A plasma chamber is pumped through a hole in its rear wall. This part leads from that hole to a flanged gate valve.

- Datum: the wall's outer face. The wall is 20 mm thick, of 6061 aluminium, with a 34.9 mm hole. Round the hole is a seat 40 mm in diameter and 3 mm deep.
- The sealing face lies 30 mm out from the datum, square to the hole, and is a KF40 flange to ISO 2861.
- The centring ring is 41 mm in diameter and enters the flange by 2.05 mm. Its O-ring has a 5 mm cord on a mean diameter of 47 mm.
- The clamp reaches 6 mm behind the sealing face and has a 47 mm bore there.
- The full 34.9 mm passage stays open.
- Base pressure is below 0.1 mbar, with the atmosphere outside. A valve of 1.2 kg hangs on the flange.
- Oxygen and CF4 plasma products pass through. The wall reaches 80 °C.
- The joint to the wall is permanent and leak-tight.
- 40 a year.

The wall is 6061, so the stub is 6061-T6 as well and can be TIG-welded to it. Every surface is round about one axis, which makes it a lathe part.

- **Seat:** a spigot of 39.8 mm enters the 40 mm seat and centres the bore. It is 2.8 mm long in a depth of 3 mm, so the shoulder lands on the wall first and sets the 30 mm. The 0.2 mm left at its end also opens the crevice to the vacuum, so no air stays trapped behind an outside weld.
- **Tube:** 44.5 mm outside gives a shoulder 2.25 mm wide round the seat and still clears the clamp's 47 mm bore. The wall is (44.5 − 34.9)/2 = 4.8 mm. Air pressure stresses it by only 0.1 × 22.25/4.8 = 0.5 MPa.
- **Flange:** 55 mm across, with a 3 mm rim and a 15 degree back for the clamp. The recess, 41.2 mm by 2.5 mm, takes the centring ring with 0.45 mm to spare in depth.
- **Bore:** 34.9 mm right through, with no step against the wall's hole.

The model, in CadQuery:

```python
"""Exhaust stub."""

import math
import cadquery as cq

STUB_SEAT = 40
STUB_SEAT_DEEP = 3
KF_D = 55
KF_RECESS = 41.2
KF_RECESS_DEEP = 2.5
KF_RIM = 3
KF_TAPER = 15
PIPE_BORE = 34.9
STUB_D = 44.5
STUB_L = 30


def kf_back(tube):
    """How far behind its face a KF40 flange meets the tube."""
    return KF_RIM + (KF_D - tube) / 2 * math.tan(math.radians(KF_TAPER))


def kf_flange(z, way, tube):
    """A KF40 flange whose face lies at z and looks along way (1 or -1)."""
    back = kf_back(tube)
    return (
        cq.Workplane("XZ")
        .polyline([
            (0, z),
            (KF_D / 2, z),
            (KF_D / 2, z - way * KF_RIM),
            (tube / 2, z - way * back),
            (0, z - way * back),
        ])
        .close()
        .revolve(360, (0, 0), (0, 1))
    )


def make_exhaust_stub():
    seat = cq.Workplane("XY").circle((STUB_SEAT - 0.2) / 2).extrude(0.2 - STUB_SEAT_DEEP)
    return (
        cq.Workplane("XY")
        .circle(STUB_D / 2)
        .extrude(STUB_L)
        .union(seat)
        .union(kf_flange(STUB_L, 1, STUB_D))
        .faces(">Z")
        .workplane(origin=(0, 0, STUB_L))
        .cboreHole(PIPE_BORE, KF_RECESS, KF_RECESS_DEEP)
    )


result = make_exhaust_stub()
```
